The silver torso shell of our robot needs a dark trim pad under its left cheek. Seen from the side, the cheek's lower front is an arc of 116 mm radius, centred 3 mm behind the torso's middle plane and 7 mm above the bow axis. It runs up into a gently crowned front. The formed shell has a soft, uncertain crease where the two meet, about 55 mm below the bow axis. The cheek reaches from 127 to 190 mm off the centreline, and its outer corner is rounded to 44 mm. Its inner edge is bevelled toward the torso's window, which cuts it back to about 147 mm off the centreline at the front.

The torso bows 90 degrees, and the column's top passes 113 mm from the bow axis, so the pad must clear that. It sees cleaning and the odd brush of a sleeve. No screws should show. We need 200 a year.

The pad follows a surface curved in two directions and is needed only 200 times a year, so it is printed in PA12 and painted, with no tool to make. It is bonded on, which keeps screws out of sight.

It is 35 mm wide, centred 155 mm off the centreline, so it stays on the cheek with shell showing on both sides. The ends of its top edge are well rounded, which keeps them just off the window's bevel.

Clearance sets the thickness. The pad stands 2.2 mm proud of the shell, which puts its farthest point about 112 mm from the bow axis and leaves a little under 1 mm to the column's top. That is tight, so the shell has to be fitted with care.

The back leaves 0.08 mm for adhesive. Over the top 20 mm it stands 0.8 mm off, so the shell's uncertain crease cannot lift the pad.

The part in CadQuery (millimetres):

```python
"""Left cheek pad. z is the height above the floor; the bow axis lies at y = 0, z = 992, and the front is toward -y."""

import cadquery as cq

TORSO_W, TORSO_TOP, TORSO_DEPTH, TORSO_CROWN, TORSO_CORNER = 381, 1411, 111, 800, 44
CHEEK_LOW, CHEEK_R, CHEEK_DRAW, SHELL_EDGE = 883, 116, 3, 7
WINDOW_W, WINDOW_TOP, WINDOW_Y, WINDOW_CORNER = 254, 1101, 86, 10.5
CHEEK_PAD_X, CHEEK_PAD_W, CHEEK_PAD_TOP, CHEEK_PAD_T, GLUE_LINE, PAD_RELIEF = 155, 35, 940, 2.2, 0.08, 0.8


def torso_body(wall):
    """The front half: a crowned slab with round cheeks and a bevelled window."""
    crown = (
        cq.Workplane("XY", origin=(0, TORSO_CROWN - TORSO_DEPTH, 700))
        .circle(TORSO_CROWN - wall)
        .extrude(900)
    )
    body = (
        cq.Workplane("XZ", origin=(0, 0, TORSO_TOP - wall - 300))
        .rect(TORSO_W - 2 * wall, 600)
        .extrude(130, taper=2)
        .intersect(crown)
    )
    body = (
        body.edges()
        .filter(lambda e: e.Length() > 500 and e.Center().y < -50)
        .fillet(TORSO_CORNER - wall)
    )

    cheeks = (
        cq.Workplane("YZ")
        .center(CHEEK_DRAW - CHEEK_R + wall + 1.5 * CHEEK_R, CHEEK_LOW + wall + 400)
        .rect(3 * CHEEK_R, 800)
        .extrude(200, both=True)
        .edges("|X")
        .fillet(CHEEK_R - wall)
    )
    body = body.intersect(cheeks)
    body = (
        body.faces(cq.selectors.NearestToPointSelector((0, -80, CHEEK_LOW + 30)))
        .edges()
        .filter(lambda e: e.Center().y < -1)
        .fillet(SHELL_EDGE - wall)
    )

    outlines = []
    for y, grow in ((WINDOW_Y - wall, 0), (WINDOW_Y + 28 - wall, 1)):
        outline = (
            cq.Sketch()
            .rect(WINDOW_W + 100 * grow + 0.55 * wall, 400)
            .vertices()
            .fillet(WINDOW_CORNER + 36 * grow)
        )
        top = WINDOW_TOP + 17 * grow + 0.55 * wall
        outlines.append(outline.moved(cq.Location((0, top - 200, y))))
    window = cq.Workplane("XZ").placeSketch(*outlines).loft()
    return body.cut(window)


def make_cheek_pad():
    """The dark pad under the cheek: rounded at its top, and cut square at its rear end, 30 mm ahead of the torso's middle plane."""
    pad = (
        cq.Workplane("XZ", origin=(CHEEK_PAD_X, -30, CHEEK_PAD_TOP - 50))
        .rect(CHEEK_PAD_W, 100)
        .extrude(100)
        .edges("|Y")
        .fillet(CHEEK_PAD_W / 2 - 2)
    )
    upper = cq.Workplane("XY", origin=(CHEEK_PAD_X, 0, CHEEK_PAD_TOP - 20)).box(
        100, 400, 100, centered=(True, True, False)
    )
    return (
        pad.intersect(torso_body(-CHEEK_PAD_T))
        .cut(torso_body(-GLUE_LINE))
        .cut(torso_body(-PAD_RELIEF).intersect(upper))  # clear of the formed shell's crease
    )


result = make_cheek_pad()
```
